When a robot gripper wraps its fingers round a part, it pulls the part against the palm. The palm is a bare metal plate and needs a surface that grips and does not mark the work.
- The plate is symmetrical about x = 0. Its right half has corners at x, y (mm): 0, −24; 17.4, −24; 17.4, −51.8; 47.7, −51.8; 53.9, 19.8; 12.3, 19.8; 12.3, 54.4. From the second on, their radii are 3.2, 2, 9.6, 3, 3.2 and 3.
- The fingers pass close to the plate's edge, so nothing may overhang it.
- Five countersunk screws with 5.6 mm heads lie flush in the plate at ±33, −46.5; ±47, 13; and 0, 48. They must come out with the surface in place.
- Work of up to 10 kg; 100 N pressed on the palm.
- Dry indoor air; 200 a year.

Silicone gives the friction and leaves no marks. I mould it straight onto the primed plate, so there is no separate gluing and the edge follows the plate's outline exactly, without overhang.

The layer is 1.15 mm thick. Under a side load rubber shears in proportion to its thickness, so a thin layer lets the work shift less, yet it still covers small unevenness.

Over each screw a round hole of 6.1 mm goes right through the rubber. That leaves 0.25 mm all round the 5.6 mm head, so a screwdriver gets in and the head comes out without tearing the edge. Otherwise the piece is flat and of one thickness, and the mould opens straight up from the plate.

The part in OpenSCAD (millimetres):

```openscad
// Palm facing. z = 0 is the underside of the plate, which is 2 mm thick; the rubber begins on its top face.

$fn = 96;

// The right half of the outline: x, y, corner radius
PALM = [[17.4, -24, 3.2], [17.4, -51.8, 2], [47.7, -51.8, 9.6], [53.9, 19.8, 3], [12.3, 19.8, 3.2], [12.3, 54.4, 3]];
PALM_SCREWS = [[-33, -46.5], [33, -46.5], [-47, 13], [47, 13], [0, 48]];
BACKING = 2;
FACING = 1.15;
PAD_SCREW_HEAD = 5.6;
eps = 0.01;

function mirrored(corners) = concat(
    corners,
    [for (i = [len(corners) - 1 : -1 : 0]) [-corners[i][0], corners[i][1], corners[i][2]]]
);

function heading(p, q) = atan2(q[1] - p[1], q[0] - p[0]);

// Points of the arc that rounds corner p, on the way from p0 to p1
function arc(p0, p, p1) =
    let (
        r = p[2],
        start = heading(p0, p),
        change = heading(p, p1) - start,
        turn = change > 180 ? change - 360 : change < -180 ? change + 360 : change,
        side = sign(turn),
        setback = r * tan(abs(turn) / 2),
        centre = [
            p[0] - setback * cos(start) - side * r * sin(start),
            p[1] - setback * sin(start) + side * r * cos(start)
        ],
        steps = ceil($fn * abs(turn) / 360)
    )
    [for (i = [0 : steps])
        let (a = start - 90 * side + turn * i / steps)
        centre + r * [cos(a), sin(a)]];

// A polygon with rounded corners: [x, y, radius]
module outline(corners) {
    n = len(corners);
    polygon([
        for (i = [0 : n - 1])
            each arc(corners[(i + n - 1) % n], corners[i], corners[(i + 1) % n])
    ]);
}

difference() {
    translate([0, 0, BACKING])
        linear_extrude(FACING)
            outline(mirrored(PALM));

    for (p = PALM_SCREWS)
        translate([p[0], p[1], BACKING - eps])
            cylinder(d = PAD_SCREW_HEAD + 0.5, h = FACING + 2 * eps);
}
```
